Two of these hold a gripper's round aluminium tube, 38.1 mm in diameter, down in its saddles on an underwater vehicle. Each saddle is 12.7 mm thick, ends in flat faces level with the tube's axis, reaches 36 mm to either side and has M4 threads 30 mm from the axis. The two saddles stand 22 mm apart, centre to centre. A load of 1.5 kg at the jaw tips, 153 mm ahead of the front saddle, tries to lift the tail, so the rear strap must hold about 100 N; the tube must not turn or slide either. The parts stay in sea water and must not scratch the tube's anodising. 200 a year.

Grip on the tube matters more than strength here: 100 N over two screws is 50 N each. Acetal is softer than the anodised tube, takes up little water and is stiff enough for a clamp. The shape is the same through its whole thickness, so it is routed from 12.7 mm sheet, as thick as the saddle, and only the two screw holes are drilled from the edge.

The arch is 7 mm thick over a 38.1 mm bore. Its ears are 9.5 mm high and end at 36 mm, flush with the saddle. Their undersides stop 0.5 mm above the tube's axis. The ears therefore meet the saddle only after the screws have drawn them down by 0.5 mm, and that pinch clamps the tube. The holes are 4.5 mm, at 30 mm from the axis.

The part in CadQuery (millimetres):

```python
"""Gripper strap."""

import cadquery as cq

CLEAR = {2.5: 2.9, 3: 3.4, 4: 4.5, 5: 5.5, 6: 6.6}
SIDES = (-1, 1)
PLATE = 12.7
STRAP_T, STRAP_EAR, PINCH = 7, 9.5, 0.5
GRIP_D = 38.1
CLAMP_HOLES = (60, 22)

d = GRIP_D
foot = PINCH
screw_x = CLAMP_HOLES[0] / 2
screw = 4

r, end = d / 2, screw_x + 1.5 * screw

ears = cq.Workplane("XY").center(0, foot + STRAP_EAR / 2).rect(2 * end, STRAP_EAR).extrude(PLATE)
below = cq.Workplane("XY").center(0, foot - r).rect(2 * end, 2 * r).extrude(PLATE)
bore = cq.Workplane("XY").circle(r).extrude(PLATE)

# Two holes into the edge of a plate, at +x and -x, that look along y.
holes = (
    cq.Workplane("XZ", origin=(0, foot + STRAP_EAR, PLATE / 2))
    .pushPoints([(side * screw_x, 0) for side in SIDES])
    .circle(CLEAR[screw] / 2)
    .extrude(STRAP_EAR)
)

bow = (
    cq.Workplane("XY")
    .circle(r + STRAP_T)
    .extrude(PLATE)
    .union(ears)
    .cut(below)
    .edges("|Z")
    .edges(">Y")
    .fillet(2.5)
    .cut(bore)
    .cut(holes)
)

result = bow
```
